One finger of a robot hand hangs on this bracket, with its screw drive inside. Origin: knuckle axis; y to the back, z up the finger.
- Finger: lug 8.8 mm wide on a 4 mm pivot, clamped length 14 mm, over 8 × 0.5 mm washers. A 15 mm crank swings behind it through 78°.
- Coupling bar: 2.5 × 14 mm pin at y 4.6, z 7.7, pulled upward by 780 N.
- Drive: M4 screw along z at y 2. Motor plate on a face at z −44.8, with four M1.6 screws at ±5.3, ±5.8 mm from the screw. Bearing 12 mm; end bush 3.5 mm, its flange seat 33.8 mm above that face.
- Nut: 8.9 mm wide, 18.8 mm stroke, steadied by 2 mm dowels 4.6 mm behind the screw. Screw thrust: 790 N downward.
- Palm frame: channel 14.1 mm wide that sets the finger's direction, its floor at y −5.5; M2 screws at z −20 and −33.
- Room: 16 mm wide. 2,000 a year.

Pivot and coupling pin must stay parallel, and the drive screw square to both, so one piece holds all three. It is milled from 7075-T6 and hard anodised, because the bronze nut and its dowels slide on it.

The body is 14 mm wide, equal to the pivot's clamped length. A 9 mm fork leaves 2.5 mm cheeks, which are 2 mm thick under the washers. The coupling pin presses on both cheeks: 780 N / (2 × 2.5 × 2.5 mm²) = 62 MPa.

Below the fork lies the nut's pocket, 27 mm long: 18.8 mm of stroke, 4.9 mm of nut below its link pin, and 3.3 mm from that pin to the bridge at the closed stop. The nut's top (2.6 mm) and the end bush's flange (0.5 mm) fill most of this, so 0.2 mm stays free. It opens to the back, so nut and link go in from there. Slots 2.1 mm wide in both flanks guide the dowels.

A 6.8 mm foot houses the bearing and the plate's threads. A 2.5 mm bridge at the top carries the end bush. The pocket's corners have a 1.6 mm radius for the cutter.

The part in build123d (millimetres):

```python
"""Knuckle bracket."""

from math import acos, atan2, cos, degrees, dist, radians, sin
from build123d import *

BRACKET_W = 14
FORK_W = 9
CHEEK_R = 5.5
CROSSBAR_TOP, CROSSBAR_BACK = -5.4, -3
PIVOT_D = 4
PIVOT_L = 14
WASHER_T = 0.5
EAR_RECESS_D = 8.3
LEAD_IN = 0.3
BAR_PIN_TIGHT = 2.49
ANCHOR, ANCHOR_R = (4.6, 7.7), 2.7
SCREW_Y, FINGER_DRIVE_Z = 2, -44.8
PLATE_SCREW = (5.3, 5.8)
PLATE_THREAD_L = 4.8
THRUST_D = 12
FOOT_T, BRIDGE_T, BRIDGE_BACK = 6.8, 2.5, 2.6
BAY_FLOOR = -3.5
BAY_BACK = 8
BAY = {"finger": 27, "thumb": 19}
END_BUSH = {"bore": 2, "seat": 3.5, "flange": 5, "length": BRIDGE_T}
NUT_BELOW = 4.9
GUIDE_PIN = (4.6, 5)
GUIDE_W = 2.1
BRIDGE_GAP = 3.3  # from the link's pin to the bridge at the closed stop
CORNER_R = 1.6
FORK_CORNER_R = 3.1
BRACKET_SCREWS = (-20, -33)
ON_FLOOR, HANGING = (Align.CENTER, Align.CENTER, Align.MIN), (Align.CENTER, Align.CENTER, Align.MAX)


def turned(point, angle, about=(0, 0)):
    c, s = cos(radians(angle)), sin(radians(angle))
    return about[0] + point[0] * c - point[1] * s, about[1] + point[0] * s + point[1] * c


def heading(a, b):
    return degrees(atan2(b[1] - a[1], b[0] - a[0]))


def corners(point):
    return [(a * point[0], b * point[1]) for a in (1, -1) for b in (1, -1)]


def outline(points, radius=0, at=None):
    """A polygon whose corners are rounded: all, or those whose numbers are given."""
    area = sum(a[0] * b[1] - a[1] * b[0] for a, b in zip(points, [*points[1:], points[0]]))
    with BuildSketch() as shape:
        Polygon(*(points if area > 0 else points[::-1]), align=None)
        if radius:
            rounded = points if at is None else [points[k] for k in at]
            fillet([v for v in shape.vertices() if any(dist((v.X, v.Y), p) < 0.01 for p in rounded)], radius)
    return shape.sketch


def lever(*eyes):
    """Circles (x, y, radius), each joined to the next by their tangents."""
    with BuildSketch() as shape:
        for a, b in zip(eyes, eyes[1:]):
            way, spread = heading(a, b), degrees(acos((a[2] - b[2]) / dist(a[:2], b[:2])))
            add(outline([turned((eye[2], 0), way + side * spread, eye) for eye, side in ((a, -1), (b, -1), (b, 1), (a, 1))]))
        for x, y, radius in eyes:
            with Locations((x, y)):
                Circle(radius)
    return shape.sketch


FINGER_DRIVE = Pos(0, SCREW_Y, FINGER_DRIVE_Z)


def drive_seats(bay, bush=END_BUSH, depth=FOOT_T + 0.2):
    """Bores of a drive: its bearing, its end bush and the four tapped holes for the motor plate."""
    with BuildPart() as seats:
        Cylinder(THRUST_D / 2, depth, align=ON_FLOOR)
        Cone(THRUST_D / 2 + LEAD_IN, THRUST_D / 2, LEAD_IN, align=ON_FLOOR)
        with Locations((0, 0, FOOT_T + bay - 0.1)):
            Cylinder(bush["seat"] / 2, bush["length"] + 0.6, align=ON_FLOOR)
        with Locations(*corners(PLATE_SCREW)):
            Cylinder(0.8, PLATE_THREAD_L + 0.6, align=ON_FLOOR)
    return seats.part


def nut_bay(bay):
    """The pocket that a slider nut runs in, the slots for its guide pins, and the drive link's way past the bridge."""
    top = FOOT_T + bay
    low, high = FOOT_T + NUT_BELOW + GUIDE_PIN[1] - 0.3, top - BRIDGE_GAP + GUIDE_PIN[1]
    with BuildPart() as room:
        with BuildSketch(Plane.XZ.offset(-BAY_FLOOR)):
            with Locations((0, FOOT_T + bay / 2)):
                RectangleRounded(FORK_W, bay, CORNER_R)
        extrude(amount=-15)
        with Locations((0, BRIDGE_BACK, top)):
            Box(FORK_W, 10, 2 * BRIDGE_T + 1, align=(Align.CENTER, Align.MIN, Align.CENTER))
        with BuildSketch(Plane.YZ):
            with Locations((GUIDE_PIN[0], (low + high) / 2)):
                SlotCenterToCenter(high - low, GUIDE_W, rotation=90)
        extrude(amount=BRACKET_W / 2, both=True)
        add(drive_seats(bay))
    return room.part


def cross_holes(*holes):
    """Through holes along x: (y, z, diameter)."""
    with BuildPart() as drills:
        with BuildSketch(Plane.YZ):
            for y, z, d in holes:
                with Locations((y, z)):
                    Circle(d / 2)
        extrude(amount=10, both=True)
    return drills.part


def lead_in(d):
    """The chamfer of a bore that enters along -z."""
    with BuildPart() as cone:
        Cone(d / 2 - LEAD_IN, d / 2 + LEAD_IN, 2 * LEAD_IN, align=HANGING)
    return cone.part


def mouths(width, y=0, z=0):
    """Both ends of a bore along x through a piece so wide."""
    return [Pos(side * width / 2, y, z) * Rot(0, 90 * side, 0) for side in (1, -1)]


def pin_holes(width, *holes):
    """Holes along x through a piece so wide, each with a lead-in on the side where its pin enters."""
    with BuildPart() as drills:
        add(cross_holes(*holes))
        for y, z, d in holes:
            add(mouths(width, y, z)[0] * lead_in(d))
    return drills.part


def pivot_seat():
    """The pivot's bore through a fork, with a recess for each washer."""
    with BuildPart() as seat:
        add(cross_holes((0, 0, PIVOT_D)))
        with Locations(*mouths(PIVOT_L - 2 * WASHER_T)):
            Cylinder(EAR_RECESS_D / 2, 2 * WASHER_T, align=ON_FLOOR)
            add(lead_in(PIVOT_D))
    return seat.part


back, bridge = SCREW_Y + BAY_BACK, FINGER_DRIVE_Z + FOOT_T + BAY["finger"] + BRIDGE_T
with BuildPart() as bracket:
    with BuildSketch(Plane.YZ):
        add(lever((0, 0, CHEEK_R), (*ANCHOR, ANCHOR_R)))
        add(outline([(-CHEEK_R, 0), (-CHEEK_R, FINGER_DRIVE_Z), (back, FINGER_DRIVE_Z), (back, -7), turned((ANCHOR_R, 0), 10, ANCHOR)]))
        with Locations((-CHEEK_R - 2.2, bridge - 2.6)):
            Circle(3.3, mode=Mode.SUBTRACT)
    extrude(amount=BRACKET_W / 2, both=True)
    with Locations((0, 0, CROSSBAR_TOP)):
        Box(FORK_W, 30, 20, align=ON_FLOOR, mode=Mode.SUBTRACT)
    with BuildSketch(Plane.XY.offset(bridge)):  # way of the crank
        with Locations((0, CROSSBAR_BACK + 10)):
            RectangleRounded(FORK_W, 20, FORK_CORNER_R)
    extrude(amount=CROSSBAR_TOP - bridge, mode=Mode.SUBTRACT)
    add(FINGER_DRIVE * nut_bay(BAY["finger"]), mode=Mode.SUBTRACT)
    add(pivot_seat(), mode=Mode.SUBTRACT)
    add(pin_holes(BRACKET_W, (*ANCHOR, BAR_PIN_TIGHT)), mode=Mode.SUBTRACT)
    with BuildSketch(Plane.XZ):
        with Locations(*[(0, z) for z in BRACKET_SCREWS]):
            Circle(1)
    extrude(amount=CHEEK_R, mode=Mode.SUBTRACT)

result = bracket.part
```
